- The shaft carries a stepper motor's rotor and drives a belt pulley. Positions in mm, rearward from the motor's mounting face.
- Pulley end: from -22; 8 across, 0 to 0.012 under; flat 7.5 across, 20 long.
- Ball bearings, 8 bore: 2 to 9 and 44.5 to 51.5. The front one slides on from the pulley end.
- Two toothed steel cores, 8.5 bore: 13.7 to 26.2 and 29.3 to 41.8. Each passes on 0.6 N m and is ground afterwards to run true within 0.01.
- Between them: a brittle ring magnet, 10 bore, 3 thick, that may bear no pressing force. It pushes flux from core to core outside the shaft.
- Two loose plastic spacers, 8.2 bore, stand between the cores and the bearings' inner rings: 9 to 13.7 and 41.8 to 44.5.
- Motor's rear face: 56.
- Loads: 75 N across at -20, 15 N along, 1.2 N m.
- 200,000 a year.

The belt pull bends the shaft most at the front bearing: 75 N × 25.5 mm = 1.9 N m, or 38 MPa in 8 mm. That is mild for 303 stainless, which turns freely. It is also barely magnetic, so it doesn't short the magnet from core to core.

A collar 9.8 mm across and 3.1 mm long stands between the cores. Both are pressed up to it. It is 0.1 mm longer than the magnet, so the press never loads that ring, and it centres the ring as well.

The core seats are knurled and ground to 8.56 mm over the ridges, for a press fit in 8.5 mm bores. Grooves beside seats and collar let the wheel run out. The bearing journals start 1 mm behind the mounting face, so the front bearing goes on more easily until then. Journals and seats are ground in one holding between centres, and the same centres serve for grinding the cores. Each is a 60° centre hole 2.12 mm wide with a 1 mm pilot hole, 2.2 mm deep in all. In a bare cone that ends in a point, the tip of the grinder's centre can bottom and the shaft may not run true; the pilot hole goes 0.36 mm deeper than that point would lie.

The part in CadQuery (millimetres):

```python
"""Shaft. z = 0 in the mounting face; the flat looks to -y."""

import math
import cadquery as cq

BELL_L = 12
SPIGOT_H = 1.2  # the motor's front cover is BELL_L long, and the hub inside it stands out this much further
CORE_L = 12.5
CORE_BORE = 8.5
MAGNET_T = 3
MAGNET_PLAY = 0.1  # filled with epoxy; the press never bears on the magnet
COLLAR_D = 9.8  # both cores stop on it, and it centres the magnet
COLLAR_L = MAGNET_T + MAGNET_PLAY
SHAFT_D = 8  # the output end is ground to this, or up to 0.012 under
SHAFT_OUT = 22
SHAFT_END = 55
SHAFT_CHAMFER = 0.5
FLAT_ACROSS = 7.5
FLAT_L = 20
KNURL_GRIP = 0.06  # over the ridges, which are ground to size after knurling
KNURL_LEAD = 0.25
JOURNAL_GRIP = 0.001  # the middle of j5
JOURNAL_AT = 1  # the front bearing slides up to here
CENTRE_D = 2.12
CENTRE_PILOT_D = 1  # keeps the tip of the grinder's centre clear
CENTRE_DEPTH = 2.2  # with the pilot hole
RUNOUT_W = 1.1
RUNOUT_D = 7.7
UNDERCUT_D = 8.2  # on both sides of the collar
ROTOR_CLEAR = 0.5  # from that hub to the front core; the rear core keeps 1 to the rear cover's hub, or 0.25 with the shortest motor body and the longest cores
ROTOR_L = 2 * CORE_L + COLLAR_L
ROTOR_AT = BELL_L + SPIGOT_H + ROTOR_CLEAR
MAGNET_AT = ROTOR_AT + CORE_L


def tan(degrees):
    return math.tan(math.radians(degrees))


KNURL_D = CORE_BORE + KNURL_GRIP
JOURNAL_D = SHAFT_D + JOURNAL_GRIP

r, c = SHAFT_D / 2, SHAFT_CHAMFER
knurl = (
    cq.Workplane("XY", origin=(0, 0, ROTOR_AT))
    .circle(KNURL_D / 2)
    .extrude(ROTOR_L)
    .edges("%CIRCLE")
    .chamfer(KNURL_LEAD)
)
collar = cq.Workplane("XY", origin=(0, 0, MAGNET_AT)).circle(COLLAR_D / 2).extrude(COLLAR_L)
shaft = (
    cq.Workplane("XY", origin=(0, 0, -SHAFT_OUT))
    .circle(r)
    .extrude(SHAFT_OUT + JOURNAL_AT)
    .faces(">Z")
    .workplane()
    .circle(JOURNAL_D / 2)
    .extrude(SHAFT_END - JOURNAL_AT)
    .faces("<Z or >Z")
    .edges()
    .chamfer(c)
    .union(knurl)
    .union(collar)
)

for root, start, length in ((RUNOUT_D, ROTOR_AT, ROTOR_L), (UNDERCUT_D, MAGNET_AT, COLLAR_L)):
    for z in (start - RUNOUT_W, start + length):
        groove = (
            cq.Workplane("XY", origin=(0, 0, z))
            .circle(root / 2 + r)
            .circle(root / 2)
            .extrude(RUNOUT_W)
        )
        shaft = shaft.cut(groove)

centre = (
    cq.Workplane("XZ")
    .polyline([
        (0, 0),
        (CENTRE_D / 2, 0),
        (CENTRE_PILOT_D / 2, (CENTRE_D - CENTRE_PILOT_D) / 2 / tan(30)),
        (CENTRE_PILOT_D / 2, CENTRE_DEPTH),
        (0, CENTRE_DEPTH),
    ])
    .close()
    .revolve(360, (0, 0, 0), (0, 1, 0))
)
flat = cq.Workplane("XY").box(SHAFT_D, SHAFT_D, FLAT_L, centered=(True, False, False))

# the flat just touches the chamfer's small circle, so the chamfer's faces must stay split there
result = (
    shaft
    .cut(centre.translate((0, 0, -SHAFT_OUT)))
    .cut(centre.rotate((0, 0, 0), (1, 0, 0), 180).translate((0, 0, SHAFT_END)))
    .cut(flat.translate((0, r - FLAT_ACROSS - SHAFT_D, -SHAFT_OUT)), clean=False)
)
```
